- Non-return flap on the suction inlet of a pool vacuum. Water lifts it while the pump runs; when the pump stops it must fall shut and keep the dirt in.
- Datum: centre of the robot, y along travel; the inlet's mouth faces up.
- Mouth: 90 (x) by 18 (y), centred at y −81, with a flat rim 2.5 wide.
- A rigid strip, 98 by 7.4, centred at y −94.2, holds the flap down on two bosses. Its two spigots, 5.2 diameter and 1.2 long, pass through at x ±30 and seat on the bosses.
- Flow: about 2.4 m³/h, upward; 32 mm free above the mouth.
- Chlorinated water, grit and leaves.
- Quantity: 60,000 a year.

A hinge would collect grit, so the flap is its own hinge: one flat piece of soft sheet that bends along the edge of the strip. Silicone stays supple in chlorinated water. A flat outline needs no mould, only a steel-rule die and sheet from the roll.

It measures 98 by 31.4 mm. That covers the mouth and its rim with 1.5 mm over at the ends and 1 mm at the free edge, so a small shift still seals. About 22 mm swings free beyond the strip, enough to uncover the 18 mm mouth, and well within the room above.

The thickness is 1.5 mm. The spigots bottom after 1.2 mm, so the strip squeezes the sheet by a fifth however hard the screws are driven. Two 5.3 mm holes fit over the spigots and locate the flap. The corners have 3 mm radii.

The part in CadQuery (millimetres):

```python
"""Inlet flap."""

import cadquery as cq

VALVE_T, VALVE_HALF, VALVE_Y = 1.5, 49, (68.5, 99.9)  # inlet flap
CLAMP_X = 30
CLAMP_Y = 94.2
SPIGOT_D = 5.2

flap = (
    cq.Workplane("XY")
    .center(0, -(VALVE_Y[0] + VALVE_Y[1]) / 2)
    .rect(2 * VALVE_HALF, VALVE_Y[1] - VALVE_Y[0])
    .extrude(VALVE_T)
    .edges("|Z")
    .fillet(3)
)
holes = (
    cq.Workplane("XY")
    .pushPoints([(-CLAMP_X, -CLAMP_Y), (CLAMP_X, -CLAMP_Y)])
    .circle(SPIGOT_D / 2 + 0.05)
    .extrude(VALVE_T)
)

result = flap.cut(holes)
```
